For flushing, a thin steel tube takes the place of the chromatography column, and its lower end needs a male Luer tip to ISO 80369-7. The tip wedges into a stainless steel socket with a mouth of 4.29 mm, a 6% taper and 9 mm of depth, and on the same axis it holds the tube, 3.2 mm outside and 2.2 mm inside, which has a barb on its last 3 mm. A sprung clamp presses tube and tip down with 35 N against solvent at up to 24 bar, among it acetone and dichloromethane; users take the bypass out and put it back by hand, and 1,000 tips a year are needed.

Only the taper may touch the socket, or it won't seal. The tip starts at 3.96 mm and widens by 6% over 9 mm. It goes in about 6 mm, where it is 0.03 mm tight, so 3 mm stay free both under its end and below its 8 mm shoulder.

ETFE bears all the solvents. It is softer than the steel socket, so it fits itself to the taper and takes the wear of repeated use. I turn it from bar, which makes a true cone with no mould to pay for at 1,000 a year.

A 2 mm bore runs right through. Where the tip enters the socket it is 4.32 mm across, so 11.5 mm² of wall remain, and the clamp's 35 N loads them with 3 N/mm².

The tube presses into a reamed seat of 3.12 mm, 0.08 mm under its own size. The seat is 6 mm deep, so it holds the whole barb and 3 mm of plain tube. Round it the wall is 2.4 mm thick.

CAD program (FreeCAD, mm):

```python
"""Bypass tip."""

import FreeCAD as App
import Part
from FreeCAD import Vector

BORE = 2
LUER_TIP = 3.96
LUER_TAPER = 0.06
LUER_L = 9
TIP_L = 19
TUBE_SEAT = 3.12
TUBE_GRIP = 6

luer = Part.makeCone(LUER_TIP / 2, (LUER_TIP + LUER_TAPER * LUER_L) / 2, LUER_L)
body = Part.makeCylinder(8 / 2, TIP_L - LUER_L, Vector(0, 0, LUER_L))
bore = Part.makeCylinder(BORE / 2, TIP_L)
seat = Part.makeCylinder(TUBE_SEAT / 2, TUBE_GRIP, Vector(0, 0, TIP_L - TUBE_GRIP))

result = luer.fuse(body).cut(bore).cut(seat).removeSplitter()
Part.show(result)
```
